This carriage joins a liquid handler's Y arm to its X rail. Datum: the Y screw's axis at the plane where the arm's flange seats; x right, depth to the rear.

- Flange: M4 screws at x -36.5 and 27.5, 25 mm above and below, entering 8 mm.
- Y motor: hangs from the flange, 42.3 mm square, 34 deep.
- Rail block: face at depth 50.5, M4 threads on a 26 mm square, 5 deep.
- X lead screw: 8 mm, crosses at depth 43, height 0. Its nut enters from the left: barrel 10.2 x 10 mm, two M3 screws 16 mm apart, one above the other. It must be free to align before tightening.
- Cable arm: on top, 30.5 up, M3 at x -34.5, depths 14 and 26.

The ends are the X stops, at x -45.5 and 33. Fixed screw heads pass 31.3 mm below the axis. Piercing lifts with 44 N, 375 mm in front of the datum. 400 a year.

The Y motor and the X screw both have to fit between flange and rail. I place the motor in a bay, 44 mm wide and 36 deep, open at the front, top and bottom, and run the screw through the wall behind it. That wall is 14.5 mm thick, so the 9 mm hole keeps at least 2.5 mm of metal on either side.

Milled 6061 gives a stiff block with square faces and good threads. It is 78.5 mm long, so its own ends are the stops, and 61 mm high, which clears the screw heads below.

Piercing pulls the rail block's lower two screws with 44 x 425 / (2 x 26) = 360 N each. All four heads are sunk into the bay's floor, where a key reaches them before the motor goes in, and 7.5 mm of metal remains under them.

The right cheek is 11 mm thick, with 3.5 mm on each side of the flange's M4 threads. The left is 23.5 mm and also holds the nut, in a 10.7 mm seat that lets it shift 0.25 mm each way.

The part in build123d (millimetres):

```python
"""X carriage. The origin is on the Y screw's axis, 8 mm in front of the brief's datum, at the front of the arm's flange: depth = y - 8."""

from collections import namedtuple
from build123d import *

LEFT, RIGHT, FRONT, REAR, DOWN, UP = (Vector(v) for v in ((-1, 0, 0), (1, 0, 0), (0, -1, 0), (0, 1, 0), (0, 0, -1), (0, 0, 1)))
HANGING = (Align.CENTER, Align.CENTER, Align.MAX)
CUT = Mode.SUBTRACT
PITCH = {3: 0.5, 4: 0.7, 5: 0.8, 6: 1, 6.35: 0.907, 12: 1.5}
CORE = {3: 2.5, 4: 3.3, 5: 4.2, 6: 5, 6.35: 5.5, 12: 10.5}
CLEARANCE = {3: 3.4, 4: 4.5, 5: 5.5}
COUNTERBORE = {3: 6.2, 4: 7.8}
CAP_HEAD = {3: 5.5, 4: 7, 5: 8.5}
SHEET = 1.52
BASE_W, BASE_D, BASE_H, BASE_T = 584, 536, 40, 2.66
FOOT_H = 12
FOOT_SEAT = 3.4
FEET = [(x, y) for x in (-273, 273) for y in (-220, 220)]
BASE = Pos(BASE_W / 2, BASE_D / 2, FOOT_H + BASE_H)
HOUSING = Pos(BASE_W / 2, 384, 330)
DEPTH = 142
BOTTOM = -126
INSIDE, UPRIGHT_T, LAND = 269, 19, 4
HALF_SPAN = INSIDE - LAND
DECK = BASE.position.Z - HOUSING.position.Z
SLOT_BOTTOM = -33
WEB = 89
WEB_T = 8
TROUGH = -8
SHELF, SHELF_FRONT = -43, 14
BEAM_BOTTOM, BEAM_REAR = SHELF - WEB_T, DEPTH - SHEET
X_AXIS, X_MOTOR_AT, X_BLOCK_T, X_RAIL_AT, X_SENSOR_AT = 54, -210, 12, 38, (-162, 22)
RAIL_SEAT = 0.5
X_SEAT = WEB + RAIL_SEAT
LOOP_Y = 117
CHAIN_AT = 25
BOARD_T = 1.6
DISPLAY_AT = (-230, -55)
DISPLAY_LIFT = 5
DISPLAY_HOLES = [(-28, 15), (28, 15)]
CONTROLLER_AT = (-120, 98)
CONTROLLER_LIFT = 10
CONTROLLER_HOLES = [(x, y) for x in (-75, 75) for y in (-36, 33)]
Z_CLIP_AT = (18, 29)
POWER_CLIP_AT = (90, 112)
Rail = namedtuple("Rail", "name length width height waist pitch hole head sink top gap block_w block_l steel_l along across m deep")
X_RAIL = Rail("15, standard", 450, 15, 15, 11, 60, 4.5, 7.5, 5.3, 28, 4.3, 34, 61.4, 39.4, 26, 26, 4, 5)
Y_RAIL = Rail("miniature 12, long", 350, 12, 8, 10, 25, 3.5, 6, 4.5, 13, 3, 27, 45.4, 32.4, 20, 20, 3, 3.5)
Z_RAIL = Rail("miniature 9, standard", 220, 9, 6.5, 7.4, 20, 3.5, 6, 3.5, 10, 2, 20, 28.9, 18.9, 10, 15, 3, 3)
Motor = namedtuple("Motor", "nema side length pitch lead screw torque amps cogging")  # cogging: N mm that the rotor's magnet holds without current
X_MOTOR = Motor(17, 42.3, 48, 31, 20, 481, 0.55, 2, 26)
Y_MOTOR = Motor(17, 42.3, 34, 31, 20, 394, 0.26, 1.3, 16)
Z_MOTOR = Motor(14, 35.2, 34, 26, 8, 253, 0.18, 0.8, 10)
LEAD_HOLE = 9
NUT_PITCH = 16
NUT_FLANGE = 3.5
NUT_SEAT = 10.7
SENSOR_T = 7
SENSOR_PITCH = 16
SENSOR_LIFT = 5
CHAIN_OUTSIDE = (24, 15)
CHAIN_INSIDE = (15, 10)
CHAIN_R = 28
CHAIN_PITCH = 20
CHAIN_H, CHAIN_WALL = 2 * CHAIN_R + CHAIN_OUTSIDE[1], (CHAIN_OUTSIDE[1] - CHAIN_INSIDE[1]) / 2
Z_TRAVEL = 125
ARM_X, ARM_Y = 220.5, 3
ARM = HOUSING * Pos(ARM_X, ARM_Y, 0)
ARM_L = 384
ARM_H = 61
ARM_WALL = 8
ARM_LEFT = -27.5
ARM_WEB, ARM_ROOM = ARM_LEFT + ARM_WALL, ARM_H / 2 - ARM_WALL
Y_SEAT = ARM_WEB - RAIL_SEAT
FLANGE_LEFT, FLANGE_RIGHT, FLANGE_T, MOTOR_BAY, BAY_DEPTH = -45.5, 33, 8, 22, 36
CARRIAGE_BACK = X_SEAT - X_RAIL.top - ARM_Y
Y_RAIL_AT = -179
Y_BLOCK_AT = -31.5
Y_SENSOR_AT = (-42, 18.4)
LOOP_ARM_X = -34.5
LOOP_ARM_TOP = TROUGH + CHAIN_H + SHEET
SLIDE = ARM * Pos(0, Y_BLOCK_AT, 0)
SLIDE_BACK, SLIDE_FRONT, SLIDE_H = Y_SEAT + Y_RAIL.top, -30.5, 42
DOVETAIL_ROOT = 16.5
DOVETAIL_HALF = 6
DOVETAIL_H = 3
JAW_FRONT = -22
CLAMP_X = 10
RAISE, LOWER = 30, 5  # the lowest setting keeps the foot above the rinse station and the probe off the tray
LOWEST = 80  # with the stop in its spare hole, for the shorter probes and rinse stations; the foot still clears the upright
Z_LEFT = -15
Z_SIDE = 51
Z_L = 389
Z_WALL = 3
Z_BACK = 46
Z_RIGHT, Z_CLAMP = Z_LEFT + Z_SIDE, 81
Z_ARM = SLIDE * Pos(DOVETAIL_ROOT - Z_LEFT, -Z_SIDE / 2, -Z_CLAMP)
Z_PORTS = [(-11, 4), (32, 4), (32, 47)]
Z_SCREW_AT, Z_RAIL_AT, Z_BLOCK_AT = (14.5, 27.5), (-1, 218), 259
TUBE_CLIP_AT = (28, 290)
PLATE_T = 8
MOTOR_PLATE = 328.5
Z_CAP_T = 4
RIB_FRONT = 4
RIB_BACK = 13.5
RIB_BOTTOM = 215
BODY_BOTTOM = 235
PIN_D = 4
PIN_PARK = (-8, 22)
MOUNT_FRONT = -9
Z_FOOT_T = 5
GUIDE_T = 4
TRAY = BASE * Pos(76, -94, 0)
STUD_SHOULDER = 4
LOCATOR_T = 2.28
LOCATOR_Z = SHEET + STUD_SHOULDER
LOCATOR_TOP = LOCATOR_Z + LOCATOR_T
BOTTLE_AT = (-13, 131)
BOTTLE_BAY = 80
DIVIDERS = [BOTTLE_AT[0] + k * BOTTLE_BAY for k in (-1, 0, 1)]
RINSE_AT = (-188, 123)
POST_PITCH = 17.5
DRAIN_AT = (RINSE_AT[0], RINSE_AT[1] + POST_PITCH)


def square(a, b):
    return [(u, v) for u in (-a / 2, a / 2) for v in (-b / 2, b / 2)]


def row(rail):
    count = int((rail.length - 10) // rail.pitch) + 1
    return [(k - (count - 1) / 2) * rail.pitch for k in range(count)]


Screws = namedtuple("Screws", "frame kind m length grip way points")
CAP, BUTTON, SUNK = "ISO4762", "ISO7380", "ISO10642"
BEAM_PORTS = [(22, -47), (73, -47), (WEB + WEB_T / 2, -24), (WEB + WEB_T / 2, 30)]
NUT_HOLES, SENSOR_HOLES = (-NUT_PITCH / 2, NUT_PITCH / 2), (-SENSOR_PITCH / 2, SENSOR_PITCH / 2)
PLATE_LEVELS = (RIB_BOTTOM - Z_TRAVEL - PLATE_T / 2, MOTOR_PLATE + PLATE_T / 2)
HEIGHT_STOPS = [(Z_LEFT - DOVETAIL_H, Z_SIDE / 2, Z_CLAMP + s * (SLIDE_H / 2 + CAP_HEAD[4] / 2 + way)) for s, way in ((-1, RAISE), (1, LOWER), (1, LOWEST))]
CHAIN_HOLES = (-15.3, 15.3)
CLIP_T, CLIP_REACH = 2.4, 11
SCREWS = {
    "Foot screw": Screws(BASE, CAP, 5, 12, FOOT_SEAT, DOWN, [(x, y, -BASE_H) for x, y in FEET]),
    "Upright screw": Screws(HOUSING, CAP, 5, 16, BASE_T, DOWN, [(s * (INSIDE + UPRIGHT_T / 2), y, DECK) for s in (-1, 1) for y in (4, 66, 128)]),
    "Left beam screw": Screws(HOUSING, SUNK, 4, 35, UPRIGHT_T + LAND, LEFT, [(-HALF_SPAN, y, z) for y, z in BEAM_PORTS]),
    "Right beam screw": Screws(HOUSING, SUNK, 4, 35, UPRIGHT_T + LAND, RIGHT, [(HALF_SPAN, y, z) for y, z in BEAM_PORTS]),
    "X rail screw": Screws(HOUSING, CAP, 4, 16, X_RAIL.height - X_RAIL.sink, FRONT, [(X_RAIL_AT + x, X_SEAT, 0) for x in row(X_RAIL)]),
    "X sensor screw": Screws(HOUSING, CAP, 3, 16, SENSOR_LIFT + SENSOR_T, FRONT, [(X_SENSOR_AT[0] + x, WEB, X_SENSOR_AT[1]) for x in SENSOR_HOLES]),
    "Motor block screw": Screws(HOUSING, CAP, 4, 16, WEB_T, DOWN, [(X_MOTOR_AT + X_BLOCK_T / 2, X_AXIS + y, SHELF) for y in (-14, 14)]),
    "X motor screw": Screws(HOUSING, CAP, 3, 12, 8, RIGHT, [(X_MOTOR_AT, X_AXIS + y, z) for y, z in square(X_MOTOR.pitch, X_MOTOR.pitch)]),
    "Upper cover screw": Screws(HOUSING, BUTTON, 4, 6, SHEET, REAR, [(x, BEAM_REAR, Z_CLIP_AT[1]) for x in (-240, -100, 130, 240)]),
    "Z clip screw": Screws(HOUSING, BUTTON, 4, 8, SHEET + CLIP_T, REAR, [(Z_CLIP_AT[0] - CLIP_REACH, BEAM_REAR, Z_CLIP_AT[1])]),
    "Panel screw": Screws(HOUSING, BUTTON, 4, 6, SHEET, REAR, [(x, BEAM_REAR, z) for x in (-240, 240) for z in (4, -38)]),
    "Lower cover screw": Screws(HOUSING, BUTTON, 3, 6, SHEET, DOWN, [(x, DEPTH - 13, BOTTOM + SHEET) for x in (-240, 0, 240)]),
    "Ledge screw": Screws(HOUSING, BUTTON, 3, 6, SHEET, UP, [(x, SHELF_FRONT + WEB_T / 2, SLOT_BOTTOM - SHEET) for x in (-120, 0, 120)]),
    "Fixed chain screw": Screws(HOUSING, CAP, 3, 6, CHAIN_WALL, UP, [(CHAIN_AT - CHAIN_PITCH / 2, LOOP_Y + y, TROUGH) for y in CHAIN_HOLES]),
    "Power clip screw": Screws(HOUSING, BUTTON, 4, 8, CLIP_T, DOWN, [(POWER_CLIP_AT[0], POWER_CLIP_AT[1] + CLIP_REACH, BEAM_BOTTOM)]),
    "Controller screw": Screws(HOUSING, CAP, 3, 6, BOARD_T, DOWN, [(CONTROLLER_AT[0] - x, CONTROLLER_AT[1] + y, BEAM_BOTTOM - CONTROLLER_LIFT) for x, y in CONTROLLER_HOLES]),
    "Display screw": Screws(HOUSING, BUTTON, 3, 5, BOARD_T, FRONT, [(DISPLAY_AT[0] + x, SHELF_FRONT - DISPLAY_LIFT, DISPLAY_AT[1] + z) for x, z in DISPLAY_HOLES]),
    "X block screw": Screws(ARM, CAP, 4, 12, 7.5, FRONT, [(x, CARRIAGE_BACK, z) for x, z in square(X_RAIL.along, X_RAIL.across)]),
    "X nut screw": Screws(ARM, CAP, 3, 10, NUT_FLANGE, LEFT, [(FLANGE_LEFT, X_AXIS - ARM_Y, z) for z in NUT_HOLES]),
    "Loop arm screw": Screws(ARM, BUTTON, 3, 8, SHEET, UP, [(LOOP_ARM_X, y, ARM_H / 2) for y in (22, 34)]),
    "Moving chain screw": Screws(ARM, CAP, 3, 6, CHAIN_WALL, DOWN, [(LOOP_ARM_X, LOOP_Y - ARM_Y + y, LOOP_ARM_TOP - SHEET) for y in CHAIN_HOLES]),
    "Flange screw": Screws(ARM, CAP, 4, 12, 3.8, FRONT, [(x, FLANGE_T, z) for x in (FLANGE_LEFT + 9, FLANGE_RIGHT - 5.5) for z in (-25, 25)]),
    "Y motor screw": Screws(ARM, CAP, 3, 8, 4, FRONT, [(x, FLANGE_T, z) for x, z in square(Y_MOTOR.pitch, Y_MOTOR.pitch)]),
    "Arm screw": Screws(ARM, CAP, 4, 20, FLANGE_T, REAR, [(x, 0, s * (ARM_H - ARM_WALL) / 2) for x in (-17, 3.5) for s in (-1, 1)]),
    "Y rail screw": Screws(ARM, CAP, 3, 8, Y_RAIL.height - Y_RAIL.sink, RIGHT, [(Y_SEAT, Y_RAIL_AT + y, 0) for y in row(Y_RAIL)]),
    "Y sensor screw": Screws(ARM, CAP, 3, 10, SENSOR_T, RIGHT, [(ARM_WEB, Y_SENSOR_AT[0] + y, Y_SENSOR_AT[1]) for y in SENSOR_HOLES]),
    "End cap screw": Screws(ARM, SUNK, 3, 16, ARM_WALL, DOWN, [(-1, y - ARM_L, -ARM_ROOM) for y in (10, 21)]),
    "Y block screw": Screws(SLIDE, CAP, 3, 8, 5, RIGHT, [(SLIDE_BACK, y, z) for y, z in square(Y_RAIL.along, Y_RAIL.across)]),
    "Y nut screw": Screws(SLIDE, CAP, 3, 10, NUT_FLANGE, FRONT, [(0, SLIDE_FRONT, z) for z in NUT_HOLES]),
    "Clamp screw": Screws(SLIDE, CAP, 4, 25, -DOVETAIL_HALF - JAW_FRONT, FRONT, [(CLAMP_X, -DOVETAIL_HALF, 0)]),
    # These two keep the loosened Z arm from sliding out of its clamp
    "Height stop screw": Screws(Z_ARM, CAP, 4, 6, 0, LEFT, HEIGHT_STOPS[:2]),
    "Z rail screw": Screws(Z_ARM, CAP, 3, 8, Z_RAIL.height - Z_RAIL.sink, FRONT, [(Z_RAIL_AT[0], Z_BACK, Z_RAIL_AT[1] + z) for z in row(Z_RAIL)]),
    "Z block screw": Screws(Z_ARM, CAP, 3, 25, Z_BACK - Z_RAIL.top - RIB_BACK, FRONT, [(Z_RAIL_AT[0] + x, Z_BACK - Z_RAIL.top, Z_BLOCK_AT + z) for x, z in square(Z_RAIL.across, Z_RAIL.along)]),
    "Z nut screw": Screws(Z_ARM, CAP, 3, 10, NUT_FLANGE, DOWN, [(Z_SCREW_AT[0] + x, Z_SCREW_AT[1], BODY_BOTTOM) for x in NUT_HOLES]),
    "Z motor screw": Screws(Z_ARM, CAP, 3, 8, 4.5, DOWN, [(Z_SCREW_AT[0] + x, Z_SCREW_AT[1] + y, MOTOR_PLATE + PLATE_T) for x, y in square(Z_MOTOR.pitch, Z_MOTOR.pitch)]),
    "Plate side screw": Screws(Z_ARM, SUNK, 3, 8, Z_WALL, RIGHT, [(Z_RIGHT - Z_WALL, Z_SCREW_AT[1] + y, z) for z in PLATE_LEVELS for y in (-7, 7)]),
    "Plate rear screw": Screws(Z_ARM, SUNK, 3, 10, Z_SIDE - Z_BACK, REAR, [(-5, Z_BACK, z) for z in PLATE_LEVELS]),
    "Stop pin": Screws(Z_ARM, CAP, PIN_D, 50, 0, UP, [(*PIN_PARK, Z_L + Z_CAP_T)]),
    "Tube clip screw": Screws(Z_ARM, BUTTON, 3, 6, CLIP_T, RIGHT, [(Z_RIGHT, TUBE_CLIP_AT[0], TUBE_CLIP_AT[1] - CLIP_REACH)]),
    "Z cap screw": Screws(Z_ARM, SUNK, 3, 10, Z_CAP_T, UP, [(x, y, Z_L) for x, y in Z_PORTS]),
    "Z foot screw": Screws(Z_ARM, SUNK, 3, 12, Z_FOOT_T, DOWN, [(x, y, 0) for x, y in Z_PORTS]),
    "Guide foot screw": Screws(Z_ARM, SUNK, 3, 8, GUIDE_T, DOWN, [(x, y, -Z_FOOT_T) for x, y in ((-11, -7), (10, -21), (16, -4.5), (31, -4.5))]),
    "Mount screw": Screws(Z_ARM, CAP, 3, 16, 9.5, FRONT, [(0, RIB_FRONT, z) for z in (247, 270)]),
    "Holder screw": Screws(Z_ARM, CAP, 4, 30, 21.5, DOWN, [(0, MOUNT_FRONT / 2, RIB_BOTTOM)]),
    "Divider screw": Screws(TRAY, BUTTON, 3, 8, 2 * SHEET, UP, [(x + 9, BOTTLE_AT[1] + y, LOCATOR_TOP) for x in DIVIDERS for y in (-24, 24)]),
    "Post screw": Screws(TRAY, BUTTON, 5, 25, LOCATOR_T, DOWN, [(x, y, LOCATOR_TOP) for x, y in (RINSE_AT, DRAIN_AT)]),
}


def block(x, y, z, mode=Mode.ADD):
    with Locations((min(x), min(y), min(z))):
        Box(*(abs(b - a) for a, b in (x, y, z)), align=Align.MIN, mode=mode)


def drill(way, points, d, depth):
    """Holes into a face that looks along way."""
    with Locations(*[Plane(p, z_dir=way) for p in points]):
        Cylinder(d / 2, depth, align=HANGING, mode=CUT)


def thread(way, points, m, depth):
    drill(way, points, m, depth)
    drill(way, points, CORE[m], depth + 2 * PITCH[m])


def seats(name, lift=0, frame=None):
    """A set of screws' points, moved toward the heads, in their own frame or another."""
    s = SCREWS[name]
    shift = s.frame.position - (frame or s.frame).position
    return [Vector(p) + shift + s.way * lift for p in s.points]


def tap(name, through=0, frame=None):
    s = SCREWS[name]
    thread(s.way, seats(name, 0, frame), s.m, through or s.length - s.grip + 1.5 * PITCH[s.m])


def clear(name, sink=0, frame=None):
    """Clearance holes, countersunk or counterbored for the heads."""
    s = SCREWS[name]
    drill(s.way, seats(name, s.grip, frame), CLEARANCE[s.m], s.grip)
    if sink:
        drill(s.way, seats(name, s.grip + sink, frame), COUNTERBORE[s.m], sink)
    if s.kind == SUNK:
        with Locations(*[Plane(p, z_dir=s.way) for p in seats(name, s.grip, frame)]):
            Cone(0, 1.12 * s.m, 1.12 * s.m, align=HANGING, mode=CUT)


def nut_seat(way, at, length, depth=2):
    drill(way, [at], LEAD_HOLE, length)
    drill(way, [at], NUT_SEAT, depth)


with BuildPart() as carriage:
    block((FLANGE_LEFT, FLANGE_RIGHT), (FLANGE_T, CARRIAGE_BACK), (-ARM_H / 2, ARM_H / 2))
    block((-MOTOR_BAY, MOTOR_BAY), (FLANGE_T, FLANGE_T + BAY_DEPTH), (-ARM_H / 2, ARM_H / 2), CUT)
    nut_seat(LEFT, (FLANGE_LEFT, X_AXIS - ARM_Y, 0), FLANGE_RIGHT - FLANGE_LEFT, 11)
    clear("X block screw", 7.5)
    for name in ("Flange screw", "X nut screw", "Loop arm screw"):
        tap(name)

result = carriage.part
```
